- Clamps the closed end of a strain wave gear's thin steel cup to the output of a robot joint, and centres it there.
- Datum: the inner face of the cup's boss, on the gear's axis.
- Boss: Ø52, bore Ø26, 6.8 mm thick, with eight holes for M5 cap screws on a 40 mm circle. Under it lies a 1 mm friction shim, then the output with a Ø26 recess 3 mm deep.
- A Ø15 tube passes through the middle and turns with the output.
- A motor shaft turns 11 mm above the datum.
- Peak torque is 433 N m, carried by friction under the boss; each screw must pull about 5.4 kN.
- Runs in gear grease; 2,000 a year.

Two jobs, spreading the screws' force and centring the cup, go into one turned piece with a flange and a pilot.

Each screw head presses 5.4 kN on about 33 mm², or 160 MPa. Plain steel would bear that; 42CrMo4, the steel of the gear output too, leaves a wide margin. The flange is 1.5 mm thick and Ø51.8, just inside the boss. With 5 mm screw heads on it, 4.5 mm remain to the turning shaft.

The pilot is Ø25.98, 0.02 mm under the bores. It runs 9.8 mm down: through the boss and the shim and 2 mm into the output. It stops 1 mm short of the recess floor, so the flange always seats first. One diameter turned in one piece lines up cup and output better than screws in clearance holes could.

The Ø16 bore clears the tube by 0.5 mm all round. The eight Ø5.5 holes are drilled on the mill.

CAD program (CadQuery, mm):

```python
"""Large flexspline clamp. The inner face of the cup's boss, the datum, lies at z = -65; z points to the motor."""

import cadquery as cq

CLEAR = {2: 2.4, 2.5: 2.9, 3: 3.4, 4: 4.5, 5: 5.5, 6: 6.6, 8: 9, 10: 11}
CLOSE = 0.02  # off the shaft, for a pilot that centres a part of the gear, here the cup
LEAD_IN = 0.3

boss, boss_bore, thick = 52, 26, 6.8  # at the cup's closed end: diameter, bore, thickness
count, circle, thread = 8, 40, 5  # boss screws
tube_bearing = 15  # bore
CUP_SHIM, CUP_CLAMP, CUP_PILOT = 1, 1.5, 2  # friction shim under the flexspline's boss; flange of the clamp on it, and its pilot in the output
z_datum = -65

# Its flange spreads the screws' force over the flexspline's boss, and its pilot centres the boss on the output.
flange = (
    cq.Workplane("XY", origin=(0, 0, z_datum))
    .circle((boss - 0.2) / 2)
    .extrude(CUP_CLAMP)
    .edges("%CIRCLE")
    .chamfer(LEAD_IN)
)
pilot = (
    cq.Workplane("XY", origin=(0, 0, z_datum))
    .circle((boss_bore - CLOSE) / 2)
    .extrude(-(CUP_PILOT + CUP_SHIM + thick))
    .edges("<Z")
    .chamfer(LEAD_IN)
)

result = (
    flange.union(pilot)
    .faces(">Z")
    .workplane(origin=(0, 0, 0))
    .hole(tube_bearing + 1)
    .edges(cq.selectors.RadiusNthSelector(0))
    .chamfer(LEAD_IN)
    # flexspline screws
    .faces(">Z")
    .workplane(origin=(0, 0, 0))
    .polarArray(circle / 2, 0, 360, count)
    .hole(CLEAR[thread])
)
```
